Design the tilting head of a robot wrist, 1,200 a year. Datum: wrist centre, x to the tool, y left, z up.

Left: an 80 mm gear ring seats at y 18, with M3 holes on a 74 mm circle every 30° from 15°. The same bore takes an 80 mm seal, 4 wide. Behind the ring sit a 13 mm bearing, 5.5 deep, and a 0.6 mm spring.

Right: a 28 mm pilot and 46.5 mm flange seat at y −30; four M3 on 38.5 mm.

Front, x 50: a plate with a 48 mm spigot to x 45, a 1.5 mm O-ring at its root, a 24 mm nose to x 21, M4 at y ±31.5, z ±34.5. Eight M3 heads stand 3 mm back on a 64 mm circle, every 45° from 22.5°.

Two 27 mm bevel gears mesh at the centre. The fork leaves y −39.5 to 39, but −37 within 30 mm of the axis. Buffers meet flats near z ±41. A zero notch goes at x 42, z −25, left. Peak torque is 35 Nm about y. Coolant outside, grease inside.

The head needs bores from three sides round a common hollow, and every gram tilts with the load. I cast it in A356 in a gravity die, with a core for the gear chamber, and mill the three faces. Paint protects the outside.

The left face is at y 38 and the right one at −36 behind x 31, which leaves 1 mm to the fork on each side. The 80 mm bore leaves about 2.6 mm of wall round the gear.

I use ten of the twelve ring screws. The two at ±15° would break into the 27.6 mm bore for the plate's nose. Ten still suffice: 35 Nm / (10 × 0.037 m) = 95 N each.

The O-ring groove is 1.15 mm deep, so the cord is squeezed by 0.35. The recesses for the eight screw heads are blind and stay 2.6 mm outside the groove, so the sealing face is a closed ring.

The right side has no such seal. Its four M3 holes pass through the 8 mm wall into the gear chamber, and the flange there has no gasket, so if both were fitted dry, coolant could creep into the grease. I therefore have the flange's face and these four threads coated with liquid sealant at assembly. Whenever the flange comes off, both are cleaned and coated afresh.

The model, in CadQuery:

```python
"""Head."""

import math
import cadquery as cq

GEAR_17_RING, GEAR_17_RING_PCD = 80, 74
GEAR_14_RING_PCD, GEAR_14_RING_SCREWS = 64, 8
WAVE_WASHER_13 = 0.6  # fitted height
NOTCH = 4
PITCH = {3: 0.5, 4: 0.7}
STOCK = 2
LEAD_IN = 0.5
SLIDING_FIT = 0.01
WRIST_GAUGE = (42, -25)
HEAD_HALF = 38
HEAD_HUB_R = 43
HEAD_HIGH = 41
HEAD_FRONT = 50
PLATE_SPIGOT = 48
PLATE_BACK = 45
O_RING_GROOVE = (2.1, 1.15)
HEAD_SCREWS, HEAD_RIGHT = (31.5, 34.5), 36
A5_HAT = 18
TRUNNION_SEAT = 30
TRUNNION_D = 46.5
TRUNNION_PCD = 38.5


def polar(r, degrees, centre=(0, 0)):
    return centre[0] + r * math.cos(math.radians(degrees)), centre[1] + r * math.sin(math.radians(degrees))


def rounded(u0, u1, v0, v1, r):
    return [(u1 - r, v1 - r, r), (u0 + r, v1 - r, r), (u0 + r, v0 + r, r), (u1 - r, v0 + r, r)]


def outline(circles, y):
    """The wire round circles (x, z, radius), which are listed anticlockwise."""
    normal = [math.degrees(math.atan2(b[1] - a[1], b[0] - a[0]) - math.acos((a[2] - b[2]) / math.dist(a[:2], b[:2])))
              for a, b in zip(circles, circles[1:] + circles[:1])]
    wire = cq.Workplane("XZ", origin=(0, y, 0))
    for k, (u, v, r) in enumerate(circles):
        start, sweep = normal[k - 1], (normal[k] - normal[k - 1]) % 360
        first, middle, last = [polar(r, start + sweep * f, (u, v)) for f in (0, 0.5, 1)]
        wire = wire.lineTo(*first) if k else wire.moveTo(*first)
        wire = wire.threePointArc(middle, last)
    return wire.close().val()


def lofted(levels):
    """A body through outlines: (place along y, circles)."""
    return cq.Workplane(obj=cq.Solid.makeLoft([outline(circles, y) for y, circles in levels], True))


def spun(plane, profile):
    """A section of (radius, place) points turned about the plane's y axis."""
    return cq.Workplane(plane).polyline([(-r, at) for r, at in profile]).close().revolve(360, (0, 0), (0, 1))


def tapped(d, depth):
    """A tapped hole down from z = 0, with its pilot's end."""
    r, low = (d - PITCH[d]) / 2, -depth - 2 * PITCH[d]
    tip = low - r * math.tan(math.radians(20))
    return spun("XZ", [(0, 1), (d / 2, 1), (d / 2, -depth), (r, -depth), (r, low), (0, tip)]).val()


# the skin, faced on both sides and in front
half = HEAD_HALF + STOCK
hub = spun("XY", [(0, -half), (HEAD_HUB_R - 0.4, -half), (HEAD_HUB_R + 0.6, 0), (HEAD_HUB_R - 0.4, half), (0, half)])
levels = [(y, rounded(2, HEAD_FRONT + STOCK + 0.6 - 0.035 * y, less - HEAD_HIGH, HEAD_HIGH - less, 2))
          for y, less in ((0, -0.4), (HEAD_HALF - 7, 0.3), (HEAD_HALF - 2, 2), (half - 0.5, 6))]
front = lofted([(-y, circles) for y, circles in levels[:0:-1]] + levels)
faced = cq.Workplane("XY").box(HEAD_FRONT + 60, 2 * HEAD_HALF, 120).translate(((HEAD_FRONT - 60) / 2, 0, 0))
head = hub.union(front).intersect(faced)

# the gear chamber
chamber = lambda less: [(0, 0, 34 - less), (30, -25, 8 - less), (30, 25, 8 - less)]
head = head.cut(lofted([(-22, chamber(4)), (-18, chamber(0)), (4.5, chamber(0)), (8.5, chamber(4))]))

# +y: the seats of the gear's ring and of the bearing
ring_r, bearing_r = GEAR_17_RING / 2, (13 + SLIDING_FIT) / 2
bearing_floor = A5_HAT - 5.5 - WAVE_WASHER_13
head = head.cut(spun("XY", [
    (0, bearing_floor),
    (bearing_r, bearing_floor),
    (bearing_r, A5_HAT - LEAD_IN),
    (bearing_r + LEAD_IN, A5_HAT),
    (ring_r, A5_HAT),
    (ring_r, HEAD_HALF - LEAD_IN),
    (ring_r + LEAD_IN, HEAD_HALF),
    (ring_r + LEAD_IN, HEAD_HALF + 1),
    (0, HEAD_HALF + 1),
]))
ring_screw = tapped(3, 6.8)
head = head.cut(
    cq.Workplane(cq.Plane(origin=(0, A5_HAT, 0), xDir=(1, 0, 0), normal=(0, 1, 0)))
    .polarArray(GEAR_17_RING_PCD / 2, 45, 270, 10)  # the two other holes would break into the bore for the plate's nose
    .eachpoint(lambda loc: ring_screw.moved(loc), True)
)
gauge = cq.Vector(WRIST_GAUGE[0], HEAD_HALF - NOTCH / 2, WRIST_GAUGE[1])
head = head.cut(cq.Workplane(obj=cq.Solid.makeCone(0, NOTCH / 2, NOTCH / 2, gauge, cq.Vector(0, 1, 0))))

# -y: the step and the trunnion's seat
head = head.cut(cq.Workplane("XY").box(91, 3, 120).translate((31 - 91 / 2, -HEAD_RIGHT - 1.5, 0)))
trunnion_r = (TRUNNION_D + 0.5) / 2
head = head.cut(spun("XY", [
    (0, -20),
    (14, -20),
    (14, -TRUNNION_SEAT + LEAD_IN),
    (14 + LEAD_IN, -TRUNNION_SEAT),
    (trunnion_r, -TRUNNION_SEAT),
    (trunnion_r, -HEAD_RIGHT - 1),
    (0, -HEAD_RIGHT - 1),
]))
trunnion_screw = tapped(3, 9.5)
head = head.cut(
    cq.Workplane("XZ", origin=(0, -TRUNNION_SEAT, 0))
    .polarArray(TRUNNION_PCD / 2, 45, 360, 4)  # they pass into the gear chamber: their threads and the flange's face get liquid sealant
    .eachpoint(lambda loc: trunnion_screw.moved(loc), True)
)

# +x: the plate's spigot, its O-ring and the bore for its nose
spigot_r, groove_floor = PLATE_SPIGOT / 2, HEAD_FRONT - O_RING_GROOVE[1]
head = head.cut(spun("YX", [
    (0, 7),
    (10.6, 7),
    (10.6, 8.5),
    (13.8, 8.5),
    (13.8, PLATE_BACK - 0.5),
    (spigot_r, PLATE_BACK - 0.5),
    (spigot_r, groove_floor - LEAD_IN),
    (spigot_r + LEAD_IN, groove_floor),
    (spigot_r + O_RING_GROOVE[0], groove_floor),
    (spigot_r + O_RING_GROOVE[0], HEAD_FRONT + 1),
    (0, HEAD_FRONT + 1),
]))
head = head.cut(
    cq.Workplane("YZ", origin=(HEAD_FRONT, 0, 0))
    .polarArray(GEAR_14_RING_PCD / 2, 180 / GEAR_14_RING_SCREWS, 360, GEAR_14_RING_SCREWS)
    .circle(6.5 / 2)
    .extrude(-3.5)  # for the screws' heads; the face is a closed ring round them
)
plate_screw = tapped(4, 9.5)
head = head.cut(
    cq.Workplane("YZ", origin=(HEAD_FRONT, 0, 0))
    .rarray(2 * HEAD_SCREWS[0], 2 * HEAD_SCREWS[1], 2, 2)
    .eachpoint(lambda loc: plate_screw.moved(loc), True)
)

result = head
```
